A toothed belt pulls a robot's carriage along its beam. The belt is an open length whose two ends meet at the carriage, and this part holds them from the toothed side.
- Belt: HTD 5M, 5 mm pitch, 20 mm wide, teeth about 2 mm high. Its pull reaches 1,500 N.
- A block on the carriage seats on this part at both sides of the belt. A groove in its underside, 21 mm wide and 1.8 mm deep, takes the belt's back and keeps the teeth from climbing out. It is 70 mm long, with eight 3.4 mm holes at x = ±10 and ±30, y = ±13, counted from the middle of the joint. Screws come down through it.
- The part travels in a channel of the beam, 34 mm wide, whose floor lies 7 mm below the roots of the belt's teeth. It must not touch.
- The belt is renewed on site, with the arm in place.
- Oil mist; 300 a year.

Each belt end gets seven teeth in the clamp, so a tooth carries 1,500 / 7 = 214 N. That makes fourteen grooves at 5 mm pitch, 3.1 mm wide and 2.2 deep, starting 2.5 mm either side of the middle, where the belt ends meet.

The channel sets the section. At 32.5 mm wide and 6 mm thick, the clamp runs 0.75 mm clear at each side and 1 mm above the floor, and 3.8 mm of metal remain under the grooves.

The eight M3 threads go right through, so the screws from above need no nuts in the narrow channel. The grooves are 24 mm long for a 20 mm belt, and their round ends leave 0.5 mm of wall beside the nearest threads.

Milling from 6061 bar in two set-ups cuts the grooves at true pitch, which matters because all seven teeth must share the pull.

The model, in CadQuery:

```python
"""Belt clamp. Its grooves take seven teeth of each end of the belt; the ribs' tops are z = 0."""

import cadquery as cq

SIDES = (-1, 1)
BELT_PITCH = 5
GROOVE_DEPTH = 2.2
CLAMP_L = 70
CLAMP_W = 32.5
CLAMP_T = 6
CLAMP_SCREWS = [(x, side * 13) for x in (-30, -10, 10, 30) for side in SIDES]
CLAMP_GROOVES, CLAMP_GROOVE_L, GROOVE_W = [(k + 0.5) * BELT_PITCH for k in range(-7, 7)], 24, 3.1

clamp = (
    cq.Workplane("XY", origin=(0, 0, -CLAMP_T))
    .box(CLAMP_L + 2, CLAMP_W, CLAMP_T, centered=(True, True, False))
    .faces(">Z")
    .workplane(origin=(0, 0, 0))
    .pushPoints([(x, 0) for x in CLAMP_GROOVES])
    .slot2D(CLAMP_GROOVE_L, GROOVE_W, 90)
    .cutBlind(-GROOVE_DEPTH)
    .pushPoints(CLAMP_SCREWS)
    .hole(3)  # M3
)

result = clamp
```
